- Carries the ring magnet of a small pilot generator on the end of an alternator's shaft, and closes the magnetic path between its eight poles.
- Datum: the shaft's last shoulder; distances count outward. From there the shaft is 45.06 mm thick and ends at 55 mm.
- Magnet: 110 mm outside, 100.2 mm bore, 40 mm long. It must sit from 13 to 53 mm, inside a wound core with a bore of 112 mm.
- The ring is brittle, and hardly grows with heat.
- Behind the hub, the shaft passes a bearing cap through a 61 mm hole. To change the bearing, the cap must come off over the shaft's end.
- 1,800 rpm, overspeed 2,250 rpm; torque 2.8 N·m.
- 60 pieces a year.

A brittle ring can't be pressed on, so it is glued. From 20 to 80 °C a steel seat of 100 mm grows by 0.07 mm. The glue in its gap of 0.2 mm on the diameter is shut in and hardly gives: a ring glued cold would be stretched by 0.07%, which makes about 110 MPa in NdFeB, and it cracks at about 80. So a toughened epoxy is cured at 80 °C. As the hub cools, it draws the ring together, which the magnet bears well, and pulls on the glue with about 10 MPa, a third of such an epoxy's strength.

The hub is turned from C45 bar. Steel is needed for the flux, and its 27.5 mm wall is thicker than half a pole's width, about 20 mm, so it doesn't saturate. Beside a puller's thread 15.5 mm of the wall are left; there the air gap's 1 T or so becomes about 1.3 T, and C45 carries 1.5 T. Ring seat and bore are finished in one chucking, because the air gap is only 1 mm.

- **Collar, 13 mm long and 108 mm across.** It sets the magnet's place along the shaft, and stays just inside the magnet's outside.
- **45.04 mm bore.** The shaft is 0.02 mm thicker, and holds the hub by press fit. A plain 45 mm bore would be 0.06 mm tight, too much to undo: at 112 MPa and a friction of 0.15, the hub would come off only at about 120 kN. The 0.02 mm takes 40 kN to pull off, and still holds 900 N·m, ample for 2.8 N·m.
- **Two M12 threads in the outer end,** for a puller. The bearing cap can't pass the hub, so the hub has to come off first. Two M8 screws of class 8.8 would bear 42 kN, hardly more than the press fit asks; two M12 bear 98 kN, and so leave a margin over the 40 kN.

The part in build123d (millimetres):

```python
"""Magnet hub. It carries the ring, and its flux from pole to pole.

The hub's x = 0 is the shaft's last shoulder, and outward is -x; SHAFT and PILOT_X count from the shaft's drive end.
"""

from math import cos, dist, radians, sin
from build123d import *

SHAFT = [(0, 130), (-120, 140), (-230, 170), (-440, 150), (-1200, 130), (-1330, 120), (-1495, 100), (-1566, 60), (-1605, 45), (-1660, 0)]  # each step: start, diameter
LEAD_IN = 2
PILOT_X = -1638
PILOT_L = 40
MAGNET_COLLAR = 108
MAGNET_SEAT = 100
MAGNET_HUB_BORE = 45.04  # the shaft is 45.06 here: tight enough to hold, and a puller can still draw the hub off
CUT = Mode.SUBTRACT
WAY = {"X": (1, 0, 0), "Y": (0, 1, 0), "Z": (0, 0, 1)}


def across(axis, at):
    return {"X": Plane.YZ.offset(at), "Y": Plane.XZ.offset(-at), "Z": Plane.XY.offset(at)}[axis]


def circle_of(d, n, start=0):
    return [(d / 2 * cos(radians(start + 360 * k / n)), d / 2 * sin(radians(start + 360 * k / n))) for k in range(n)]


def face_of(outline):
    """A face from corners (u, v) or (u, v, radius)."""
    points = [p[:2] for p in outline]
    clockwise = sum(a[0] * b[1] - b[0] * a[1] for a, b in zip(points, points[1:] + points[:1])) < 0
    with BuildSketch() as sketch:
        Polygon(*(points[::-1] if clockwise else points), align=None)
        for r in {p[2] for p in outline if len(p) > 2 and p[2]}:
            fillet([v for v in sketch.vertices() if any(p[2:] == (r,) and dist(p[:2], (v.X, v.Y)) < 1e-4 for p in outline)], r)
    return sketch.face()


def rounds(axis, d, start, end, at=((0, 0),), bore=0, mode=Mode.ADD):
    with BuildSketch(across(axis, min(start, end))) as sketch:
        with Locations(*at):
            Circle(d / 2)
            if bore:
                Circle(bore / 2, mode=CUT)
    extrude(sketch.sketch, abs(end - start), dir=WAY[axis], mode=mode)


def holes(axis, d, start, end, at=((0, 0),)):
    if at:
        rounds(axis, d, start, end, at, mode=CUT)


def turned(axis, profile, mode=Mode.ADD):
    """Revolves corners (place along the axis, radius)."""
    plane, about = {"X": (Plane.XY, Axis.X), "Y": (Plane.YZ, Axis.Y), "Z": (Plane.ZX, Axis.Z)}[axis]
    face = face_of(profile)
    with BuildSketch(plane) as sketch:
        add(face)
    revolve(sketch.sketch, about, mode=mode)


MAGNET_HUB_L, MAGNET_SHOULDER = SHAFT[8][0] - SHAFT[9][0], PILOT_X + PILOT_L / 2 - SHAFT[8][0]

bore, seat, collar = MAGNET_HUB_BORE / 2, MAGNET_SEAT / 2, MAGNET_COLLAR / 2
with BuildPart() as hub:
    turned("X", [(0, bore + 1), (0, collar), (MAGNET_SHOULDER, collar), (MAGNET_SHOULDER, seat), (-MAGNET_HUB_L, seat), (-MAGNET_HUB_L, bore), (-LEAD_IN, bore)])
    holes("X", 12, -MAGNET_HUB_L, 20 - MAGNET_HUB_L, circle_of(72, 2))  # M12, for a puller

result = hub.part
```
